- An arm that holds a foam float out to the side of a small airboat; two arms share each float.
- Datum: the axis of the fore-and-aft tube, 4 mm across, that the arm is soldered to at right angles.
- At 94.5 mm a second fore-and-aft tube, 4 mm, ends against it and is soldered. On the forward arm of each pair, a slanting 4 mm brace does the same at 89.5 mm.
- The float fills 96.5 to 124.5 mm, with a 3.8 mm hole for the arm.
- A silicone sleeve, 3.5 mm bore and 21 mm long, is pushed on outside the float from 124.5 mm and keeps it there.
- Load: the float lifts with up to 1.8 N at 110.5 mm; assume one arm takes it all.
- Floats come off by hand. Always wet. 20,000 a year.

An arm loaded at its far end is worst off at its root. There 1.8 N × 108.5 mm is 195 N·mm. A 4 mm brass tube with a 0.35 mm wall has 3.4 mm³, so the stress is 58 MPa, well within hard-drawn brass, even with the whole float on one arm.

The 4 mm outside also suits the soft parts: it grips in the float's 3.8 mm hole and stretches the 3.5 mm sleeve.

The inner end is notched to 4.1 mm to sit round the fore-and-aft tube, with a 0.05 mm gap for solder. The outer end is sawn square at 141.5 mm. That gives the sleeve 17 mm of grip, and lets it stand 4 mm past the cut edge, which would otherwise scratch hands and hulls.

Drawn tube, sawn and notched, then needs only its burrs taken off, inside and out. The outer end matters most: float and sleeve are pushed over it by hand, a burr would cut the stretched silicone, and with the sleeve off the edge is bare to fingers.

CAD program (CadQuery, mm):

```python
"""Cross tube."""

import cadquery as cq

TUBE_D, SOLDER_GAP, NOTCH_EAR = 4, 0.05, 1
TUBE_WALL = 0.35  # hard drawn
GRILLE_PITCH = 56.5
CROSS_END = 198

length = CROSS_END - GRILLE_PITCH

notch = cq.Workplane("XZ").circle(TUBE_D / 2 + SOLDER_GAP).extrude(TUBE_D, both=True)

result = (
    cq.Workplane("YZ")
    .workplane(offset=NOTCH_EAR)
    .circle(TUBE_D / 2)
    .circle(TUBE_D / 2 - TUBE_WALL)
    .extrude(length - NOTCH_EAR)
    .cut(notch)
)
```
